- Job: carry 30 Nm from a coupling in air to a load in vacuum, at up to 4,000 rpm and 90 °C.
- Datum: drive end; distances in mm.
- Coupling, 0 to 20: bore 14, key 5 × 5 × 20, M5 centre screw.
- Circlip 15 × 1, from 23.5 to 24.5, holds the bearing stack through a 1 mm washer and 0.5 mm of shims.
- Bearings: bore 15, from 26 to 39; bore 17, from 57.4 to 69.4, against a stop on the shaft. Both inner rings fit tightly. A loose sleeve of bore 17.1 lies between.
- Seal teeth: bore 22, from 71.4 to 88, radial gap 0.13. The shaft closes the seal's magnetic circuit and must not touch the teeth during fitting.
- Load face at 100: centring 44 outside and 16 inside, six M5 and six M4 on 36. Housing recess: 46 wide, from 90.
- 300 N sideways at either end, or along the axis.
- 300 needed a year.

Magnetic flux and 30 Nm pass through the same piece, which points to 17-4PH: magnetic, stainless and hardenable. It is turned with grinding stock, milled, hardened and ground on its fits.

The load flange is solid with the shaft and too big for the seal, so the shaft enters from the load end. Its diameters therefore fall toward the drive end: 21.74, 17, 15, 14. Ahead of each tight seat runs a land 0.01 under the bearing's bore. Both bearings guide the shaft before the journal reaches the teeth.

The keyway is 3 deep. On the 10.7 mm left beneath it at the stub's undercut, 30 Nm gives 125 MPa of shear. It is closed toward the drive end by a 1.5 mm wall.

The flange is 6 thick, which leaves 4 mm behind it in the recess. Its threads go right through, so they trap no air. Undercuts at the bearing stop and behind the flange let the grinding wheel run out.

The model, in FreeCAD:

```python
"""Shaft, along z toward the load. The drive end lies at z = -21: add 21 to z for the brief's distances."""

import math
import FreeCAD as App
import Part
from FreeCAD import Vector

EDGE, BREAK, ROOT_R = 0.5, 0.2, 0.4  # large and small chamfer, radius in turned corners
MOUTH = 0.5  # a hole's countersink is so much wider than the hole
G6 = 0.01
K5 = 0.005  # the grip that this ISO fit gives
RELIEF_R, RELIEF_DEPTH, RELIEF_L, RELIEF_RAMP = 0.8, 0.3, 2.5, 1.1  # undercuts DIN 509 E
M4, M5 = 4, 5
PITCH = {M4: 0.7, M5: 0.8}
TAP_ROOM = 3  # drilled on under a blind thread
HOLES = 6  # in every pattern of housing and shaft
STAGGER = 180 / HOLES
AIR_L = 30
FLANGE_T = 15
VACUUM_L = 30
LIP_T = 2
RECESS_DEPTH = 6
MOUNT_Z = AIR_L + FLANGE_T
HOUSING_L = MOUNT_Z + VACUUM_L
RECESS_Z = HOUSING_L - RECESS_DEPTH
LIP_Z = RECESS_Z - LIP_T
POLE_BORE_D = 22
SEAL_GAP = 0.13
TEETH = 8
TOOTH_W = 0.3
TOOTH_GROOVE_W = 0.7
MAGNET_T = 2
TOOTH_PITCH = TOOTH_W + TOOTH_GROOVE_W
POLE_W = TEETH * TOOTH_PITCH - TOOTH_GROOVE_W
POLE_Z = LIP_Z - 2 * POLE_W - MAGNET_T
LOCATING_BORE = 17
LOCATING_W = 12
BEARING_BORE = 15
BEARING_W = 13
POLE_SPACER_L = 1.6
STACK_PLAY = 0.4  # so that neither clamp nor thrust reaches the magnet
SUPPORT_D = 21
SUPPORT_T = 1
SHAFT_SHIM_T = 0.5  # DIN 988
CLIP_T, CLIP_GROOVE_D, CLIP_GROOVE_W = 1, 14.3, 1.1  # DIN 471, 15
OUTER_BEARING_Z = 5
WAVE_Z = OUTER_BEARING_Z + BEARING_W
SHOULDER_Z = POLE_Z - POLE_SPACER_L - STACK_PLAY
INNER_BEARING_Z = SHOULDER_Z - LOCATING_W
SUPPORT_Z = OUTER_BEARING_Z - SHAFT_SHIM_T - SUPPORT_T
SHAFT_L, STUB_Z = 100, -21
STUB_D, STUB_L = 14 - G6, 20
STUB_TAP_L = 12
SEAT_D, INNER_SEAT_D = BEARING_BORE + K5, LOCATING_BORE + K5
GUIDE_D, INNER_GUIDE_D, GUIDE_CONE_L = BEARING_BORE - G6, LOCATING_BORE - G6, 3
JOURNAL_D = POLE_BORE_D - 2 * SEAL_GAP
SHOULDER_D, JOURNAL_CONE_L = 21, 1.4  # the cone slips under the fluid
LOAD_D, LOAD_T, LOAD_PCD = 44 - G6, 6, 36  # load flange; its threads go through and so are vented
CENTRING_D, CENTRING_DEPTH = 16 + G6, 3
KEY_W = 5
KEY_L = 20
KEYWAY_DEPTH = 3
KEYWAY_W, KEYWAY_WALL = KEY_W - 0.02, 1.5  # P9, grips the key; closed toward the stub's end
SEAT_Z = STUB_Z + STUB_L
END_Z = STUB_Z + SHAFT_L
LOAD_Z = END_Z - LOAD_T
KEY_Z = STUB_Z + KEYWAY_WALL + KEY_L / 2
KEY_SEAT = Vector(0, STUB_D / 2 - KEYWAY_DEPTH, KEY_Z)


def half_section(*corners):
    """The face of a turned piece, from its corners as (diameter, z)."""
    points = [Vector(d / 2, 0, z) for d, z in corners]
    return Part.Face(Part.makePolygon(points + points[:1]))


def ring_section(bore, d, z, length):
    return half_section((bore, z), (d, z), (d, z + length), (bore, z + length))


def turned(section):
    return section.revolve(Vector(0, 0, 0), Vector(0, 0, 1), 360)


def rims(piece, *corners):
    """The round edges of a turned piece at these (diameter, z)."""
    circles = [e for e in piece.Edges if isinstance(e.Curve, Part.Circle)]
    return [min(circles, key=lambda e: math.dist((2 * e.Curve.Radius, e.Curve.Center.z), corner)) for corner in corners]


def countersunk_hole(d, z, depth, angle, way=1):
    """A hole on the axis with its mouth at z, drilled this way along the axis."""
    sink_z = z + way * MOUTH / 2 / math.tan(math.radians(angle / 2))
    end_z = z + way * depth
    return turned(half_section((0, z), (d + MOUTH, z), (d, sink_z), (d, end_z), (0, end_z)))


def relief(d, shoulder_z, way=1):
    """The corners of the undercut before a shoulder, which is met going this way along the axis."""
    start, root_d = shoulder_z - way * RELIEF_L, d - 2 * RELIEF_DEPTH
    return (d, start), (root_d, start + way * RELIEF_RAMP), (root_d, shoulder_z)


def seats():
    """The shaft's corners from the end of the outer guide land to the start of the inner seat."""
    cone_z = WAVE_Z + EDGE
    return [(GUIDE_D, OUTER_BEARING_Z - EDGE), (SEAT_D, OUTER_BEARING_Z), (SEAT_D, cone_z), (INNER_GUIDE_D, cone_z + GUIDE_CONE_L),
            (INNER_GUIDE_D, INNER_BEARING_Z - EDGE), (INNER_SEAT_D, INNER_BEARING_Z)]


stub_relief, seat_relief, journal_relief = relief(STUB_D, SEAT_Z), relief(INNER_SEAT_D, SHOULDER_Z), relief(JOURNAL_D, LOAD_Z)
shaft = turned(half_section(
    (0, STUB_Z), (STUB_D, STUB_Z), *stub_relief, (GUIDE_D, SEAT_Z), *seats(), *seat_relief, (SHOULDER_D, SHOULDER_Z),
    (JOURNAL_D, SHOULDER_Z + JOURNAL_CONE_L), *journal_relief, (LOAD_D, LOAD_Z), (LOAD_D, END_Z), (0, END_Z)))
shaft = shaft.cut(Part.makeCylinder(CENTRING_D / 2, CENTRING_DEPTH, Vector(0, 0, END_Z - CENTRING_DEPTH)))
shaft = shaft.makeChamfer(EDGE, rims(shaft, (STUB_D, STUB_Z), (LOAD_D, LOAD_Z), (LOAD_D, END_Z), (CENTRING_D, END_Z)))
shaft = shaft.makeChamfer(BREAK, rims(shaft, (GUIDE_D, SEAT_Z)))
shaft = shaft.makeFillet(ROOT_R, rims(shaft, stub_relief[-1]))
shaft = shaft.makeFillet(RELIEF_R, rims(shaft, seat_relief[-1], journal_relief[-1]))
shaft = shaft.cut(turned(ring_section(CLIP_GROOVE_D, SUPPORT_D, SUPPORT_Z - CLIP_T, CLIP_GROOVE_W)))

x, z = KEYWAY_W / 2, (KEY_L - KEYWAY_W) / 2
a, b, c, d = [KEY_SEAT + Vector(*p) for p in ((-x, 0, -z), (-x, 0, z), (x, 0, z), (x, 0, -z))]
slot = Part.Wire([
    Part.LineSegment(a, b).toShape(),
    Part.Arc(b, KEY_SEAT + Vector(0, 0, KEY_L / 2), c).toShape(),
    Part.LineSegment(c, d).toShape(),
    Part.Arc(d, KEY_SEAT - Vector(0, 0, KEY_L / 2), a).toShape(),
])
shaft = shaft.cut(Part.Face(slot).extrude(Vector(0, KEY_W, 0)))

shaft = shaft.cut(countersunk_hole(M5, STUB_Z, STUB_TAP_L, 60))
shaft = shaft.cut(Part.makeCylinder((M5 - PITCH[M5]) / 2, STUB_TAP_L + TAP_ROOM, Vector(0, 0, STUB_Z)))
for d, start in (M5, 0), (M4, STAGGER):
    hole = countersunk_hole(d, END_Z, LOAD_T, 90, way=-1).translated(Vector(LOAD_PCD / 2, 0, 0))
    for i in range(HOLES):
        shaft = shaft.cut(hole.rotated(Vector(0, 0, 0), Vector(0, 0, 1), start + i * 360 / HOLES))

result = shaft
Part.show(result)
```
